Please design the rib that closes the inner end of a cloth-covered wing and holds the cloth to its section there. We need 200 a year.

All sizes are in mm, with x forward from the rear spar's axis and z up from the flat underside. Two tubes run through the wing, both touching the underside: 50.8 across at x 0 and 76.2 across at x 870. The top follows corners at (250, 117), (540, 169) and (790, 150), blended with radii of 2,500, 1,200 and 420. The nose is an arc of 52 about x 886.

The cloth ends on the rib, and behind x 0 it is glued straight to the rear tube. Up to three cables, 5 across at most, pass at x 470, 495 and 520, z 38. The rib goes on from the root end, over the finished tubes. At 3.8 g it takes about 160 N of air load. Expect rain and condensation.

With 160 N on a piece nearly a metre long, stiffness and a good glue edge matter more than strength. I laser-cut it from 5 mm plywood and paint it against damp, all but the outer edge and the tube seats. There the char is lightly sanded off and the wood stays bare until it is glued, because glue on char or paint holds no better than they do, and paint would fill the seats' 0.1 mm gap. The glue then seals these faces. The 5 mm edge is the cloth's glue land, and no tool is needed for 200 a year.

The outline lies 0.1 mm inside the cloth, and the tube seats are 0.1 mm larger in radius than the tubes, for glue. Both tubes touch the underside, so a closed hole would end in a feather edge of wood. I therefore open the front hole below with a 36 mm slot, which leaves lips about 4 mm thick. At the rear the rib stops at x 12.7 and only cups the front of the tube; just behind, the cloth lies on the tube itself.

Three windows with 25 and 35 mm corners take out weight. The middle one, from x 400 to 590 and z 22 to 122, passes all three cables.

The model, in build123d:

```python
"""Root rib."""

import math
from functools import cache
from build123d import *

def sin(degrees):
    return math.sin(math.radians(degrees))


def tan(degrees):
    return math.tan(math.radians(degrees))


def oblong(u0, v0, u1, v1, radius=0):
    return [(u0, v0, radius), (u1, v0, radius), (u1, v1, radius), (u0, v1, radius)]


BOND = 0.1
SPARS = (("tube", 50.8, 1.5), ("tube", 76.2, 1.7))
SPAR_PITCH = 870
NOSE_ARC, CAMBER = (886, 52), [(790, 150, 420), (540, 169, 1200), (250, 117, 2500)]  # x and radius; x, z and radius of the top's corners
RIB_T, RIB_WINDOWS = 5, [oblong(170, 22, 360, 86, 25), oblong(400, 22, 590, 122, 35), oblong(630, 22, 795, 118, 35)]


def solve(error, a, b):
    """The value near a and b at which error is nil."""
    ea, eb = error(a), error(b)
    while abs(eb) > 1e-7:
        a, ea, b = b, eb, b - eb * (b - a) / (eb - ea)
        eb = error(b)
    return b


def corner_arcs(corners, out=0):
    """Start, middle and end of the arc at each corner (u, v, radius) of a polygon that runs anticlockwise, moved outward by out."""
    points, arcs = [Vector(*c[:2]) for c in corners], []
    for k, (here, corner) in enumerate(zip(points, corners)):
        radius = corner[2] if len(corner) > 2 else 0
        back, ahead = (points[k - 1] - here).normalized(), (points[(k + 1) % len(points)] - here).normalized()
        if not radius:
            arcs.append([here] * 3)
            continue
        half, inward = back.get_angle(ahead) / 2, (back + ahead).normalized()
        centre, grown = here + inward * (radius / sin(half)), 1 + math.copysign(1, ahead.cross(back).Z) * out / radius
        arc = [here + back * (radius / tan(half)), centre - inward * radius, here + ahead * (radius / tan(half))]
        arcs.append([centre + (p - centre) * grown for p in arc])
    return arcs


def outline(corners, out=0):
    """The closed wire of lines and arcs round those corners."""
    arcs, edges = corner_arcs(corners, out), []
    for arc, following in zip(arcs, arcs[1:] + arcs[:1]):
        if (arc[0] - arc[2]).length > 1e-6:
            edges.append(Edge.make_three_point_arc(*arc))
        if (arc[2] - following[0]).length > 1e-6:
            edges.append(Edge.make_line(arc[2], following[0]))
    return Wire(edges)


def sketch(corners, out=0, plane=Plane.XY):
    return plane * Face(outline(corners, out))


def end_corner(x, radius, toward):
    """The corner on the underside whose arc has its centre at x."""
    way = math.copysign(1, x - toward[0])
    return solve(lambda u: way * (u - x) - radius / math.tan(math.atan2(toward[1], way * (u - toward[0])) / 2), x + way * 200, x + way * 210), 0, radius


AEROFOIL = [end_corner(0, SPARS[0][1] / 2, CAMBER[-1]), end_corner(*NOSE_ARC, CAMBER[0]), *CAMBER]


def wing_rib(kind, windows):
    r = SPARS[0][1] / 2
    with BuildPart() as rib:
        with BuildSketch(Plane.XZ):
            add(sketch(AEROFOIL, -BOND))
            for k, size in enumerate(SPARS):
                with Locations((k * SPAR_PITCH, size[1] / 2)):
                    Circle(size[1] / 2 + BOND, mode=Mode.SUBTRACT)
            for corners in (oblong(-2 * r, -5, r / 2, 4 * r), oblong(SPAR_PITCH - 18, -5, SPAR_PITCH + 18, 20), *windows):
                add(sketch(corners), mode=Mode.SUBTRACT)
        extrude(amount=RIB_T / 2, both=True)
    return rib.part


@cache
def make_root_rib():
    return wing_rib("Root rib", RIB_WINDOWS)


result = make_root_rib()
```
